This is the right wall of the box beam in an indoor disinfection robot's chassis; 600 are needed a year, and damp disinfectant mist reaches it. From a datum on the base plate's top, at the wall's outer face and in line with the wheel axle (y rearward, z up), the plate has slots 3 × 20.4 at y -170, -120, 130 and 270, and the beam's 2 mm end plates have their outer faces at y -205 and 300. The upper floor rests at z 154, with M5 screws from above 12 outboard at y -144, 0, 152 and 276; from outboard, a wheel bracket takes M6 screws at y ±64, z 15 and 55, and a motor controller M4 screws at y 145 and 285, z 16 and 86; cables 23 across pass at y 105, z 80, a 6 mm motor lead moves between z -34 and 1 at y 0, and the wheel pushes up with 363 N, 70 outboard.

The wall has to join a wheel, a controller and a floor to one beam, so a single folded sheet does it: S235, 2 mm, laser-cut, welded to its neighbours and powder-coated with them against the mist.

The fold turns the top outward into a flange that reaches 22 beyond the wall, which puts metal under the floor's screws. Four tabs, 20 long, drop into the base plate's slots and place the wall for welding.

The wheel's push pulls on the lower M6 pair with 363 × 70 / 40 / 2 = 318 N a screw. An M6 thread in 2 mm would have only two turns, so the holes are 8.7 for pressed-in nuts. Those for M5 and M4 nuts are 6.4 and 5.4.

A bay 40 wide and 28 high at the foot clears the moving motor lead. A 30 mm port leaves room for a grommet round the controller's cables.

The part in CadQuery (millimetres):

```python
"""Right spine wall. x = 0 is the beam's middle, so the datum lies at x = 80; the constants give places in z from the ground, PLATE_TOP below the datum."""

import cadquery as cq

SIDES = (1, -1)
CLINCH_HOLE = {4: 5.4, 5: 6.4, 6: 8.7}


def four(x, y, at=(0, 0)):
    """The corners of a hole pattern."""
    return [(at[0] + i * x, at[1] + j * y) for j in SIDES for i in SIDES]


def moved(points, by):
    return [(x + by[0], y + by[1]) for x, y in points]


UPPER_Z = 252
PLATE_Z = 94
PLATE_T = 4
PLATE_TOP = PLATE_Z + PLATE_T
LEAD_BAY_W = 40
LEAD_BAY_H = 28
SPINE_X, SPINE_T, SPINE_FRONT, SPINE_REAR, SPINE_FLANGE = 80, 2, -205, 300, 22
SPINE_H = UPPER_Z - PLATE_TOP
SPINE_TAB = (20, 3.5)
SPINE_TABS = [(0.4, -170), (-0.4, -120), (-0.4, 130), (0.4, 270)]  # each slot's offset and place; their flanks hold the wall from both sides for welding
SIDE_PORT_D, SIDE_PORT = 30, (105, 178)
CHANNEL_SCREWS = four(64, 20, (0, 133))
DRIVE_Y = 215
DRIVE_Z = 149
DRIVE_SCREWS = four(35, 70)
DRIVE_HOLES = [(DRIVE_Y + y, DRIVE_Z + z) for z, y in DRIVE_SCREWS]  # in the right spine wall
HAT_L = 100
FRONT_HAT_Y, REAR_HAT_Y, HAT_SCREW = -206, 214, 12
FLOOR_SCREW_X = SPINE_X + 12
FLOOR_SCREW_YS = (FRONT_HAT_Y + HAT_L / 2 + HAT_SCREW, 0, REAR_HAT_Y - HAT_L / 2 - HAT_SCREW, REAR_HAT_Y + HAT_L / 2 + HAT_SCREW)


def side(x):
    """Seen from the right: y across, z up; it faces +x."""
    return cq.Workplane("YZ", origin=(x, 0, 0))


def side_holes(d, points):
    return side(SPINE_X - SPINE_T).pushPoints(moved(points, (0, -PLATE_TOP))).circle(d / 2).extrude(SPINE_T)


def spine_wall():
    inner = SPINE_X - SPINE_T
    edge = SPINE_X + SPINE_FLANGE
    bend_x, bend_z = SPINE_X + SPINE_T, SPINE_H - 2 * SPINE_T  # the bend's middle
    wall = (
        cq.Workplane("XZ", origin=(0, SPINE_REAR - SPINE_T, 0))
        .moveTo(edge, SPINE_H)
        .lineTo(bend_x, SPINE_H)
        .tangentArcPoint((inner, bend_z), relative=False)
        .lineTo(inner, 0)
        .lineTo(SPINE_X, 0)
        .lineTo(SPINE_X, bend_z)
        .tangentArcPoint((bend_x, SPINE_H - SPINE_T), relative=False)
        .lineTo(edge, SPINE_H - SPINE_T)
        .close()
        .extrude(SPINE_REAR - SPINE_FRONT - 2 * SPINE_T)
    )
    tabs = side(inner).pushPoints([(y, 0) for _, y in SPINE_TABS]).rect(SPINE_TAB[0], 2 * SPINE_TAB[1]).extrude(SPINE_T)
    lead_bay = side(inner).rect(LEAD_BAY_W, 2 * LEAD_BAY_H).extrude(SPINE_T).edges("|X").fillet(8)
    floor_holes = (
        cq.Workplane("XY", origin=(0, 0, SPINE_H))
        .pushPoints([(FLOOR_SCREW_X, y) for y in FLOOR_SCREW_YS])
        .circle(CLINCH_HOLE[5] / 2)
        .extrude(-SPINE_T)
    )
    return (
        wall.union(tabs)
        .cut(lead_bay)
        .cut(side_holes(CLINCH_HOLE[6], CHANNEL_SCREWS))
        .cut(side_holes(SIDE_PORT_D, [SIDE_PORT]))
        .cut(floor_holes)
    )


result = spine_wall().cut(side_holes(CLINCH_HOLE[4], DRIVE_HOLES))
```
